Installers reach the supply terminals of an outdoor car charger through an opening in its sealed front. Please design the cover that closes this opening to IP54, at -25 to +40 °C, and can be taken off again.

Datum: the middle of the opening, with z outward from the screw seats.

- Opening: 163.6 x 61.6 mm. Its rim is 2.2 mm wide, follows a line 166 x 64 mm with 8 mm corners, and ends at z -3.4. A foam ring 5 mm wide and 5 mm thick lies on it.
- Seats: four bosses for 4.2 mm screws at (±94, -19) and (±94, 13).
- Tamper magnet: 12 mm across, 5 mm thick, centred at (30, -24.5) on the outer side.
- Terminal guard behind: its face is at z -16.5. A grip rib on it, x -41 to 0 at y 0, reaches z -4.5.
- Outer cover in front: stay below z 12.
- Raised front panel underneath: stay above y -38.

We build 50,000 chargers a year, with one cover each.

The foam pushes the cover outward along its whole edge, but the screws hold it only at the two ends, 188 mm apart. Stiffness along the length therefore decides the shape.

A 3 mm plate about 74 mm high has a second moment of 74 × 3³/12 = 166 mm⁴. Two ribs, 15 mm deep and about 1.8 mm thick, add at least 2 × 1.8 × 15³/12 = 1,000 mm⁴. They stand 23 mm above and below the middle, so they enter the opening, pass the guard's grip rib and end 1.5 mm before its face.

Two lips hold the foam in a groove 5.6 mm wide and reach 2.1 mm past the rim's edge. The screw seats stop the cover with the foam at 3.4 mm, a squeeze of 32%. Ears carry the screws outside the foam, so their holes need no seal.

The magnet sits in a cup on the outer face, which leaves the plate unpierced. Injection moulding in PC V0 forms lips, ribs and cup in one shot.

The model, in CadQuery:

```python
"""Bay cover, in the charger's coordinates.

The brief's datum, the middle of the opening level with the screw seats, lies at (0, 411, 114.5).
"""

from math import radians, tan
import cadquery as cq

WALL = 3
DRAFT = 0.6
SLOPE = tan(radians(DRAFT))
BIG = 4.2
GROOVE = 5.6
LIP = 2
SKIRT = 5.5
BAY_W, BAY_H, BAY_Y, BAY_Z, BAY_RIB = 166, 64, 411, 114.5, 15
BAY_SCREWS = [(s * 94, y) for s in (-1, 1) for y in (392, 424)]
MAGNET_AT, MAGNET_D, MAGNET_T = (30, 386.5), 12, 5


def peg(spot, d, root, tip):
    """Drafted pin or hole along z, d across at the tip."""
    radii = [d / 2 + abs(tip - root) * SLOPE, d / 2]
    if root > tip:
        radii.reverse()
    return cq.Workplane(
        obj=cq.Solid.makeCone(*radii, abs(tip - root), pnt=cq.Vector(*spot, min(root, tip)))
    )


def drafted(outline, y, root, tip):
    """The outline, laid at z = root and narrowing toward z = tip."""
    plane = cq.Plane(origin=(0, y, root), xDir=(1, 0, 0), normal=(0, 0, tip - root))
    return cq.Workplane(plane).placeSketch(outline).extrude(abs(tip - root), taper=DRAFT)


def seal_groove(line, y, z):
    """Two lips under a lid, to each side of its gasket."""
    return (
        drafted(line(GROOVE / 2 + LIP), y, z, z - SKIRT)
        .cut(drafted(line(GROOVE / 2), y, z - SKIRT, z))
        .union(drafted(line(-GROOVE / 2), y, z, z - SKIRT))
        .cut(drafted(line(-GROOVE / 2 - LIP), y, z - SKIRT, z))
    )


def oblong(w, h, r):
    return cq.Sketch().rect(w, h).vertices().fillet(r).reset()


def bay_line(grow):
    return oblong(BAY_W + 2 * grow, BAY_H + 2 * grow, 8 + grow)


plate = (
    cq.Workplane("XY", origin=(0, BAY_Y, BAY_Z))
    .placeSketch(bay_line(GROOVE / 2 + LIP))
    .extrude(WALL)
)
for x, y in BAY_SCREWS[:2]:
    plate = plate.union(
        cq.Workplane("XY", origin=(0, y, BAY_Z))
        .placeSketch(oblong(2 * abs(x) + 12, 14, 6))
        .extrude(WALL)
    )

cover = plate.union(seal_groove(bay_line, BAY_Y, BAY_Z))
for s in (-1, 1):  # ribs keep the gasket from bowing it
    cover = cover.union(
        drafted(oblong(BAY_W - 20, LIP, 0.5), BAY_Y + s * (BAY_H / 2 - 9), BAY_Z, BAY_Z - BAY_RIB)
    )

cover = cover.union(peg(MAGNET_AT, MAGNET_D + 4, BAY_Z + WALL, BAY_Z + WALL + MAGNET_T))
cover = cover.cut(peg(MAGNET_AT, MAGNET_D + 0.2, BAY_Z + WALL + MAGNET_T, BAY_Z + WALL))

screw_holes = (
    cq.Workplane("XY", origin=(0, 0, BAY_Z))
    .pushPoints(BAY_SCREWS)
    .circle((BIG + 0.4) / 2)
    .extrude(WALL)
)

result = cover.cut(screw_holes)
```
